The turning head of an inspection robot needs a housing for two drives and a circuit board. A camera cradle tilts about an axis across its top. Datum: the middle of that axis; x down, y back, z along the axis.

- Below: a turntable flange at x 120, with a 100 mm spigot 10 mm high that carries an O-ring, and four M4 screws on a 112 mm circle at 45°.
- Both ends, at z ±60: covers with the tilt bearings. M4 screws at (x, y) (106, ±55), (0, ±55) and (−27.5, ±47.6); 4 mm dowels at (65, ±55).
- Front: a hatch 116 × 74 mm, centred at x 48, with six M3 screws at z 0 and ±50, 31 mm above and below its middle. A board of 92 × 44 mm passes through.
- Cable clips, M4: one on the back at x 65, z −40, and one inside the crown, 30° forward of its top, at z 43, held by a screw from outside.
- Clear width inside: 95 mm.
- The cradle sweeps past; stay within 75 mm of the axis in front, behind and above.
- It carries 8 kg, with 3 g knocks. IP55.
- 300 a year.

Both ends share one section, and the covers' screws and dowels all run along it, so the body is a length of its own 6063 profile. At 300 a year that is 36 m, roughly 0.4 t, enough for a press run.

The section is round at the top, 63 mm in radius about the tilt axis, with straight sides down to the foot. This leaves 12 mm to the cradle's sweep. Walls are 5 mm. The screws and dowels get 12 mm ribs inside, which leave 98 mm between them.

The floor is 9 mm thick, for the threads of the turntable's screws. It is faced after sawing, since an extruded face is not flat enough to turn on. Its 100 mm bore has a 1 mm bevel that leads the O-ring in.

The hatch opening is 96 × 50 mm, 2 mm clear of the board at the ends and 3 mm at the sides. The rear clip's thread ends blind in a dowel's rib, so no water gets in there. The crown clip's hole goes right through the wall, so its screw is set in flange sealant. The threads for the hatch and the turntable are open to the inside too: their screws have patches that seal the thread, and the foot is screwed down on a film of the same sealant.

The model, in build123d:

```python
"""Head body."""

import math
from build123d import *

PITCH = {2: 0.4, 3: 0.5, 4: 0.7, 5: 0.8, 6: 1, 8: 1.25, 12: 1.5}
CLIP_REACH = 8
TILT_Z = 710
PAN_TOP_D = 100
PAN_PCD = 112
HEAD_Z, HEAD_R, HEAD_X, HEAD_WALL, HEAD_FLOOR, HEAD_CORNER = 590, 63, 60, 5, 9, 6
FOOT_LEAD_IN = 1
BOSS_D, BOSS_R, BOSS_DROP, DOWEL_DROP, DOWEL = 12, 55, 106, 65, (4, 12)
CAMERA_LEAD, LOOP_CLIP_AT = 6, (40, -76)  # the video lead's loop is clipped to the back of the body
COIL_XS = (-16, -48)
COIL_CLIP_ANGLE = 30
HATCH_OPENING = (96, 50)
HATCH_DROP = 48
HATCH_SCREW_XS = (-50, 0, 50)
HATCH_SCREW_Y = 31
DOWN = (Align.CENTER, Align.CENTER, Align.MAX)
FLIP = Rot(180, 0, 0)
SIDES = (-1, 1)


def outline(points):
    """A face through (x, y) corners. A third number rounds that corner; a negative one bevels it."""
    corners, runs, edges = [Vector(*p[:2]) for p in points], [], []
    for k, (point, at) in enumerate(zip(points, corners)):
        back, on = (corners[k - 1] - at).normalized(), (corners[(k + 1) % len(corners)] - at).normalized()
        size, half = (*point, 0)[2], math.radians(back.get_angle(on)) / 2
        cut = size / math.tan(half) if size > 0 else -size
        crown = at + (back + on).normalized() * (size / math.sin(half) - size) if size > 0 else None
        runs.append((at + back * cut, crown, at + on * cut))
    for k, (start, crown, end) in enumerate(runs):
        if (start - runs[k - 1][2]).length > 1e-6:
            edges.append(Edge.make_line(runs[k - 1][2], start))
        if (end - start).length > 1e-6:
            edges.append(Edge.make_line(start, end) if crown is None else Edge.make_three_point_arc(start, crown, end))
    face = Face(Wire(edges))
    return face if face.normal_at().Z > 0 else -face


def turned(*points):
    """The half section of a round piece, from (diameter, z) corners."""
    return Plane.XZ * outline([(p[0] / 2, *p[1:]) for p in points])


def rounded(sketch, radius):
    """The same opening with a radius in every corner."""
    return Face(sketch.face().outer_wire().offset_2d(-radius).offset_2d(radius))


def circle_of(diameter, count, start=0):
    """Points spaced evenly on a pitch circle."""
    angles = [math.radians(start + 360 * k / count) for k in range(count)]
    return [(diameter / 2 * math.cos(a), diameter / 2 * math.sin(a)) for a in angles]


def spots(points, z=0, face=Location()):
    """A place at each point, at height z over a face."""
    return [face * Pos(x, y, z) for x, y in points]


def under(points, z=0, face=Location()):
    """The same places, looking down."""
    return [place * FLIP for place in spots(points, z, face)]


def drill(places, diameter, depth):
    with Locations(*places):
        Cylinder(diameter / 2, depth, align=DOWN, mode=Mode.SUBTRACT)


def tap(places, size, depth):
    """Blind threads, drilled three pitches deeper."""
    drill(places, size, depth)
    drill(places, size - PITCH[size], depth + 3 * PITCH[size])


HUB_SCREWS = circle_of(PAN_PCD, 4, 45)
COVER_HOLES = [*[(x, s * BOSS_R) for x in (BOSS_DROP, 0) for s in SIDES], *circle_of(2 * BOSS_R, 6, 0)[2:5:2]]
DOWEL_HOLES = [(DOWEL_DROP, side * BOSS_R) for side in SIDES]
HATCH_HOLES = [(x, side * HATCH_SCREW_Y) for side in SIDES for x in HATCH_SCREW_XS]
HEAD_DROP = TILT_Z - HEAD_Z


def head_outline():
    with BuildSketch() as profile:
        add(outline([(0, -HEAD_R), (HEAD_DROP, -HEAD_R, HEAD_CORNER), (HEAD_DROP, HEAD_R, HEAD_CORNER), (0, HEAD_R)]))
        Circle(HEAD_R)
    return profile.sketch


def head_room():
    """The inside of the body, between its screw bosses."""
    inner, floor = HEAD_R - HEAD_WALL, HEAD_DROP - HEAD_FLOOR
    with BuildSketch() as room:
        add(outline([(0, -inner), (floor, -inner), (floor, inner), (0, inner)]))
        Circle(inner)
        with Locations(*COVER_HOLES, *DOWEL_HOLES):
            Circle(BOSS_D / 2, mode=Mode.SUBTRACT)
        with Locations(*[(BOSS_DROP, side * BOSS_R) for side in SIDES]):
            Rectangle(BOSS_D, BOSS_D, align=(Align.MIN, Align.CENTER), mode=Mode.SUBTRACT)
    return rounded(room.sketch, 3)


HEAD_FOOT, HEAD_FOOT_BORE = Pos(HEAD_DROP, 0, 0) * Rot(0, 90, 0), HEAD_DROP - BOSS_DROP + BOSS_D
HATCH_FACE = Location(Plane((HATCH_DROP, -HEAD_R, 0), x_dir=(0, 0, 1), z_dir=(0, -1, 0)))
HATCH_DEPTH = HEAD_R - BOSS_R + BOSS_D / 2 + 1
LEAD_CLIP_REACH, COIL_END_X = CAMERA_LEAD / 2 + CLIP_REACH, sum(COIL_XS) / 2
LOOP_CLIP_FACE = Location(Plane((-LOOP_CLIP_AT[1] - LEAD_CLIP_REACH, HEAD_R, -LOOP_CLIP_AT[0]), x_dir=(-1, 0, 0), z_dir=(0, 1, 0)))
COIL_CLIP_FACE = Rot(0, 0, COIL_CLIP_ANGLE) * Location(Plane((-HEAD_R, 0, LEAD_CLIP_REACH - COIL_END_X), x_dir=(0, 0, 1), z_dir=(-1, 0, 0)))
LOOP_CLIP_THREAD = 8


def head_extrusion(stock=0):
    """Stock is left under the foot until it is faced."""
    flat = HEAD_R - HEAD_CORNER
    with BuildPart() as length:
        extrude(head_outline(), HEAD_X, both=True)
        if stock:
            extrude(outline([(HEAD_DROP, -flat), (HEAD_DROP + stock, 2 * stock - flat), (HEAD_DROP + stock, flat - 2 * stock), (HEAD_DROP, flat)]), HEAD_X, both=True)
        extrude(head_room(), HEAD_X, both=True, mode=Mode.SUBTRACT)
    return length.part


with BuildPart() as body:
    add(head_extrusion())
    drill([HEAD_FOOT], PAN_TOP_D, HEAD_FOOT_BORE)
    revolve(HEAD_FOOT * turned((0, 0), (PAN_TOP_D + 2 * FOOT_LEAD_IN, 0), (PAN_TOP_D, -FOOT_LEAD_IN), (0, -FOOT_LEAD_IN)), Axis.X, mode=Mode.SUBTRACT)
    drill(spots(HUB_SCREWS, 0, HEAD_FOOT), 4, HEAD_FLOOR)
    tap(spots(COVER_HOLES, HEAD_X) + under(COVER_HOLES, -HEAD_X), 4, 11)
    drill(spots(DOWEL_HOLES, HEAD_X) + under(DOWEL_HOLES, -HEAD_X), DOWEL[0], 8)
    with BuildSketch(Plane(HATCH_FACE)):
        RectangleRounded(*HATCH_OPENING, 6.5)
    extrude(amount=-HATCH_DEPTH, mode=Mode.SUBTRACT)
    drill(spots(HATCH_HOLES, 0, HATCH_FACE), 3, HEAD_WALL)
    tap([LOOP_CLIP_FACE], 4, LOOP_CLIP_THREAD)  # blind, in the rib of a dowel
    drill([COIL_CLIP_FACE], 4, HEAD_WALL + 1)

result = body.part
```
